On a boat ladder, a horizontal arm of 22 mm tube keeps each upright 22 mm rail off the hull. The arm's coped end butts against the rail's rear, and a 5 mm cross bolt passes through the arm 24 mm behind the rail's axis. Design the part that holds the arm to the rail. The arm's 750 N thrust goes straight into the rail, so this part only has to stop the arm sliding, turning or dropping off on a boat that shakes. The rail is bent hardest right here and may not be drilled. The part goes on after the ladder frame has been welded and polished, and the owner should be able to slacken it and turn the arm aside. A step bar's top is 19.5 mm below the arm's axis. It's used in salt water, and we need 40,000 a year.

Only an open shape can go onto a welded frame, so this is a U-strap, put on from the front and closed behind the rail by the arm and its cross bolt. It is 2 mm 316 sheet, blanked, pressed to a U, drilled and tapped.

The inside is 22 mm wide, for rail and arm alike, and stands 0.8 mm clear of the rail's front. An M4 screw through the front presses on the rail, pushes it back into the arm's cope and pulls the strap forward on the bolt. That clamps all three without a hole in the rail. Two millimetres hold under three turns of thread, so the screw needs a locking patch, still to be proved under vibration.

The band round the rail is 32 mm high, which clears the step bar by 3.5 mm. Behind the rail's axis it narrows to 22 mm ears with rounded corners and 5.3 mm bolt holes.

The model, in FreeCAD:

```python
"""Collar."""

import FreeCAD as App
import Part
from FreeCAD import Vector

TUBE = 22
R = TUBE / 2
COLLAR_L = 32
COLLAR_T = 2
COLLAR_BACK, COLLAR_END, COLLAR_EAR, COLLAR_CORNER, COLLAR_FILLET = 6, 34, 22, 8, 1.5
COLLAR_GAP = 0.8  # in front of the rail: the screw pushes the rail back into the arm's cope, and needs no hole in it
CLAMP_D = 4
ARM_BOLT_Y = 24
ARM_HOLE = 5.3


def cross_hole(y, z, d):
    """A drill's path right through, parallel to the steps."""
    return Part.makeCylinder(d / 2, 2 * TUBE, Vector(-TUBE, y, z), Vector(1, 0, 0))


def collar_form(outset=0):
    """The strap's inside, or its outside: a U round the front of the rail."""
    r = R + outset
    left = Vector(-r, -COLLAR_GAP, -COLLAR_L)
    front = Vector(0, -COLLAR_GAP - r, -COLLAR_L)
    right = Vector(r, -COLLAR_GAP, -COLLAR_L)
    back_right = Vector(r, 2 * COLLAR_END, -COLLAR_L)
    back_left = Vector(-r, 2 * COLLAR_END, -COLLAR_L)
    wire = Part.Wire([
        Part.Arc(left, front, right).toShape(),
        Part.makeLine(right, back_right),
        Part.makeLine(back_right, back_left),
        Part.makeLine(back_left, left),
    ])
    return Part.Face(wire).extrude(Vector(0, 0, 2 * COLLAR_L))


def cross_edges(shape, y):
    """The edges along X at the given y."""
    return [
        e for e in shape.Edges
        if e.BoundBox.XLength > TUBE and abs(e.CenterOfMass.y - y) < 0.1
    ]


ear = Part.makeBox(2 * TUBE, COLLAR_END, COLLAR_EAR, Vector(-TUBE, 0, -COLLAR_EAR / 2))
ear = ear.makeFillet(COLLAR_CORNER, cross_edges(ear, COLLAR_END))
body = Part.makeBox(
    2 * TUBE, COLLAR_END + COLLAR_BACK, COLLAR_L, Vector(-TUBE, -COLLAR_END, -COLLAR_L / 2)
)
side = ear.fuse(body).removeSplitter()
side = side.makeFillet(COLLAR_FILLET, cross_edges(side, COLLAR_BACK))

collar = (
    collar_form(COLLAR_T)
    .cut(collar_form())
    .common(side)
    .cut(cross_hole(ARM_BOLT_Y, 0, ARM_HOLE))
    .cut(Part.makeCylinder(CLAMP_D / 2, TUBE, Vector(0, 0, 0), Vector(0, -1, 0)))
)

result = collar
Part.show(result)
```
